A chromed rod of 45 mm, ground to 44.92 mm, slides in and out of a robot's spring balancer, and this piece guides it where it leaves. It sits in an iron guide with a bore of 52 mm, 73 mm deep, whose front face is 68 mm across. The room behind is packed with grease, and a second bush guides the rod at the guide's far end, from 222 mm behind that face. In front, a bought wiper of 45 × 55 × 7 mm must be held to keep talc dust out, and the rod's end comes to within 46 mm of the guide's face. The rod moves by 190 mm at up to 0.3 m/s and bears on the bush with about 1.1 kN. The yearly need is 600.

A slow, greased slide under a steady side load suits a plain bearing, and phosphor bronze runs well on chrome. The bush is turned from bar, since it has to carry the wiper as well, which a wrapped standard bush can't.

The body is 62 mm long and 52.04 mm across, a press fit in the guide. Pressing it in narrows the 45 mm bore by about 0.03 mm, which leaves the rod about 0.05 mm of play. A collar of 64 mm diameter stops it against the guide's face and stays within that face's 68 mm. The collar is 9 mm thick: 7 mm hold the wiper in a 55 mm recess, and 2 mm remain behind it. That uses 9 of the 46 mm in front.

The rod runs on 64 mm of bore, so the pressure is only 1,100 / (45 × 64) = 0.4 MPa. What keeps the rod straight is the gap of 160 mm to the second bush; the length here spreads the load and gives the press fit its grip. The bush ends 11 mm short of the bore's bottom, so it seats on its collar.

CAD program (CadQuery, mm):

```python
"""Guide bush, about z. The guide's front face lies at z = 22, and the rod leaves toward +z."""

import cadquery as cq

TIGHT = 0.04  # on the diameter of a press fit

WIPER = (45, 55, 7)
ROD_D = 45

WIPER_X = 24
GUIDE_BUSH = [
    (ROD_D / 2, -40),
    ((52 + TIGHT) / 2 - 1, -40),
    ((52 + TIGHT) / 2, -39),
    ((52 + TIGHT) / 2, 22),
    (64 / 2, 22),
    (64 / 2, WIPER_X + WIPER[2] - 1),
    (64 / 2 - 1, WIPER_X + WIPER[2]),
    (WIPER[1] / 2 + 0.5, WIPER_X + WIPER[2]),
    (WIPER[1] / 2, WIPER_X + WIPER[2] - 0.5),
    (WIPER[1] / 2, WIPER_X),
    (ROD_D / 2, WIPER_X),
]

result = cq.Workplane("XZ").polyline(GUIDE_BUSH).close().revolve(360, (0, 0, 0), (0, 1, 0))
```
